The head of a walking robot is an open-bottomed box. Its two side plates carry the front legs; this part closes the box at the front and keeps the sides upright and square.

Requirements, from the middle of its lower edge:
- It seats on the front edges of the side plates, each 6 mm thick, whose outer faces are 88 mm apart.
- Each edge has two M3 threads, 41 mm from the centre, at heights of 17.5 and 55.5 mm.
- The roof's underside is at 73 mm.
- One foot pushes up with 20 N, 38 mm outside its side plate's middle.
- It comes off with a hex key for access to the wiring.
- One a year, for dry indoor use.

A foot's 20 N at 38 mm tries to tip the side plate with 0.76 N·m. If the front took all of it, the screws, 38 mm apart in height, would see 20 N each. A flat plate loaded in its own plane carries that easily, so 2 mm of 6061 is enough.

I cut it by laser to 88 × 73 mm, flush with the sides and just under the roof, and drill it. Four 3.4 mm clearance holes match the threads in the side plates' edges. There are no flanges to bend, because the milled edges behind it already give a square seat. Four spare 2.5 mm holes stand near the middle.

The model, in CadQuery:

```python
"""Head front, drawn flat: y is the height above the floor, so the middle of its lower edge is at (0, 120)."""

import cadquery as cq

CLEARANCE = {2: 2.4, 3: 3.4, 4: 4.5}
HEAD_W = 88
HEAD_Z = 120
HEAD_TOP = 196
FRONT_T = 2
SIDE_T = 6
ROOF_T = 3
HEAD_WALL_H = HEAD_TOP - ROOF_T - HEAD_Z
HEAD_SCREW_Y = (HEAD_W - SIDE_T) / 2
HEAD_SCREW_Z = [HEAD_Z + HEAD_WALL_H / 2 + s * 19 for s in (1, -1)]
HEAD_WALL_SPOTS = [(s * HEAD_SCREW_Y, z) for s in (1, -1) for z in HEAD_SCREW_Z]
SPARE_SPOTS, SPARE_D = [(y, z) for y in (8.5, -8.5) for z in (140.5, 151)], 2.5


def drilled(body, spots, d):
    holes = cq.Workplane("XY").pushPoints(spots).circle(d / 2).extrude(FRONT_T)
    return body.cut(holes)


part = (
    cq.Workplane("XY")
    .center(0, HEAD_Z + HEAD_WALL_H / 2)
    .rect(HEAD_W, HEAD_WALL_H)
    .extrude(FRONT_T)
)
part = drilled(part, HEAD_WALL_SPOTS, CLEARANCE[3])
part = drilled(part, SPARE_SPOTS, SPARE_D)

result = part
```
